Sheets of up to 210 kg are pushed onto our laser cutter over a row of six ball transfers. We need the piece that carries this row and the 3 mm deck under it, 1700 mm wide.

It is welded onto four upright strips, 4 mm thick, at 267 and 801 mm either side of the middle. The balls sit at 152.5, 457.5 and 762.5 mm either side. Each has a 40 mm round body and a 2 mm flange with two M5 screws, 28 mm left and right of its centre, driven from above. The ball's top is 30 mm above the deck.

The slat tips stand 37 mm above the strips, and the balls should stand 5 to 10 mm above the tips. Sheets are never flat, so let any two neighbouring balls take the whole weight, 1050 N each. Quantity: 200 a year.

The height comes first. Strips to ball top is the bearer plus 3 mm of deck plus 30 mm, and it must come to 42 to 47 mm. That allows 9 to 14 mm, and 12 mm is a stock flat bar. It puts the balls 8 mm above the slat tips.

The bar is S235, 50 x 12 mm, sawn to the deck's 1700 mm. At 50 mm it supports the whole 40 mm body of each ball.

The worst pair lies between the strips at 267 and 801 mm. As a simple beam, that gives about 135 N·m at a screw hole, where 45 mm of width is left: 135,000 / 1080 = 125 MPa, against a yield of 235. Twelve M5 threads go right through, drilled and tapped in a jig. They hold balls and deck together, so the deck needs no screws of its own.

CAD program (build123d, mm):

```python
"""Front bearer."""

from functools import cache
from build123d import *

UP = (0, 0, 1)
CUT = Mode.SUBTRACT


def row(first, pitch, count):
    return [first + pitch * k for k in range(count)]


def centred(pitch, count, middle=0):
    return row(middle - pitch * (count - 1) / 2, pitch, count)


def pair(half, middle=0):
    return [middle - half, middle + half]


def grid(*axes):
    """All points with these x, y and z; each is a number or a list."""
    xs, ys, zs = (a if isinstance(a, (list, tuple)) else [a] for a in axes)
    return [(x, y, z) for x in xs for y in ys for z in zs]


DECK_HALF, BEARER = 850, (50, 12)
BALL_X = centred(305, 6)
BALL_HOLES = 28


def facing(points, way, lift=0):
    """Places at the points, lifted along the way, with their z pointing that way."""
    return [Plane(Vector(p) + Vector(way) * lift, z_dir=way).location for p in points]


def slab(xs, ys, zs, mode=Mode.ADD):
    """A box between two values on each axis."""
    with Locations(tuple(sum(span) / 2 for span in (xs, ys, zs))):
        Box(*(abs(b - a) for a, b in (xs, ys, zs)), mode=mode)


def drill(points, way, d, depth):
    """Holes into a face that looks that way."""
    with Locations(*facing(points, way)):
        Cylinder(d / 2, depth, align=(Align.CENTER, Align.CENTER, Align.MAX), mode=CUT)


def bearer(holes):
    with BuildPart() as bar:
        slab(pair(DECK_HALF), pair(BEARER[0] / 2), (0, BEARER[1]))
        drill(grid(holes, 0, BEARER[1]), UP, 5, BEARER[1])
    return bar.part


BALL_SCREW_X = [x for middle in BALL_X for x in pair(BALL_HOLES, middle)]


@cache
def make_front_bearer():
    return bearer(BALL_SCREW_X)


result = make_front_bearer()
```
